Job: keep one lower row of 3.175 mm balls in a rail carriage while it is off the rail. Two per carriage, 400,000 a year. Coordinates are distance from the rail's middle and height above the carriage's underside.

Balls at 7.25, 4.35; the raceway's far edge at 7.70, 5.95. Rail: waist at 5.1 from height 2.7 to 3.9, with 45 degree faces sloping outward above and below it. Steel leg: inner face at 6.9, bottom at height 1.6 with a 0.7 chamfer, 39.4 long. The seat under it runs out to 11.7, with a hole 1.2 wide and 1 deep at 10.5, mid-length. A steel strip closes the seat from below at height 0.8, starting at 8.8; a rubber lip beside it can rise to about 0.9 near 7.2. The end caps, 8 long, are open from below up to height 1.6 and out to 9.6, and have grooves above height 1.6, centred at 7.7, 0.9 wide and 0.45 high. It goes in from below, after the balls.

There is little room between rail and leg, and the piece must go in after the balls, from below. An acetal moulding without undercuts suits both.

The bar stands between rail and leg, 0.2 mm clear of the rail. Its edge is hollowed round the balls and ends 2.86 mm from the raceway's far edge, so a 3.175 mm ball can't leave. A foot 0.8 mm thick reaches out under the leg and fills the height between steel and strip, which stops the bar from dropping.

Three features hold it while the strip is still off. A 1.28 mm pin presses into the 1.2 mm hole at mid-length. At each end a tongue reaches 7 mm into the cap, and its tapered rib fits the cap's groove. The underside is relieved near the rail, so that the rubber lip can rise.

The part in CadQuery (millimetres):

```python
"""Lower retainer. A bar that keeps one lower row in."""

from math import sqrt
import cadquery as cq

WAIST_W, WAIST_LOW = 10.2, 2.7
MID = 7.4  # middle of the rail's head and of the ball rows
FLANK = 8.6  # the head's 45 degree flanks meet this far from the middle
RAIL_GAP = 0.2
ROW_X, ROW_DZ = 7.25, 3.05  # the rail's grooves must lie here, in the middle of its flanks; the standard leaves them open
HOLLOW_D = 3.35
WIDTH = 34
LENGTH = 39.4
ROOF_X = 6.9
LEG_X, LEG_CHAMFER = ROOF_X, 0.7  # the steel leg's inner face, and the chamfer at its bottom
SNUG = 0.03
PRESS, LEAD_IN = 0.08, 0.25  # a moulded pin's oversize in its hole, and the chamfer that starts it
PLAY = 0.2  # round a stamping and at the ends of long pieces
BAR_TOP, FOOT_X, FOOT_Z = 4, 11.6, 1.6
BAR_X = WAIST_W / 2 + RAIL_GAP
BAR_SLANT = WAIST_W / 2 + WAIST_LOW + RAIL_GAP * sqrt(2)  # x + z on the face beside the rail's shoulder
LIP_ROOM_X, LIP_ROOM_Z = 7.9, 1  # the bottom seal's lip rises into this relief
TONGUE_X, TONGUE_L, RIB_X, RIB_W, RIB_H, RIB_TAPER = 9.6, 7, 7.7, 0.9, 0.45, 0.08
PIN_X = 10.5
PIN_D = 1.2
PIN_L = 0.9
STRIP_Z = 0.3
STRIP_T = 0.5
REBATE_Z = STRIP_Z + STRIP_T


def bar_underside():
    """What a lower retainer shares with its tongues, from the slanted face outward."""
    return [(BAR_SLANT - LIP_ROOM_Z, LIP_ROOM_Z), (LIP_ROOM_X, REBATE_Z)]


def tongue_top():
    """The top of a lower retainer's tongue, inward; its rib wedges into the cap."""
    outer, inner, top = RIB_X + RIB_W / 2, RIB_X - RIB_W / 2, FOOT_Z + RIB_H
    return [(TONGUE_X, FOOT_Z), (outer, FOOT_Z), (outer - RIB_TAPER, top), (inner + RIB_TAPER, top), (inner, FOOT_Z)]


def pressed_pin(hole_d, length):
    """It stands on z = 0."""
    return cq.Workplane("XY").circle((hole_d + PRESS) / 2).extrude(length).faces(">Z").edges().chamfer(LEAD_IN)


back, flank = LEG_X - SNUG, FLANK + RAIL_GAP * sqrt(2) - MID

# The tongues, whose ribs stop short of the body
tongues = (
    cq.Workplane("XZ")
    .polyline([*bar_underside(), (TONGUE_X, REBATE_Z), *tongue_top(), (BAR_SLANT - FOOT_Z, FOOT_Z)])
    .close()
    .extrude(LENGTH / 2 + TONGUE_L, both=True)
    .cut(
        cq.Workplane("XY", origin=(0, 0, FOOT_Z))
        .box(WIDTH, LENGTH + 2 * PLAY, RIB_H, centered=(True, True, False))
    )
)

hollow = cq.Workplane("XZ").center(ROW_X, MID - ROW_DZ).circle(HOLLOW_D / 2).extrude(LENGTH / 2, both=True)
body = (
    cq.Workplane("XZ")
    .polyline([
        *bar_underside(), (FOOT_X, REBATE_Z), (FOOT_X, FOOT_Z), (back + LEG_CHAMFER, FOOT_Z), (back, FOOT_Z + LEG_CHAMFER),
        (back, BAR_TOP), (flank + BAR_TOP, BAR_TOP), (BAR_X, BAR_X - flank), (BAR_X, BAR_SLANT - BAR_X),
    ])
    .close()
    .extrude(LENGTH / 2 - PLAY, both=True)
    .cut(hollow)
)

result = tongues.union(body).union(pressed_pin(PIN_D, PIN_L).translate((PIN_X, 0, FOOT_Z)))
```
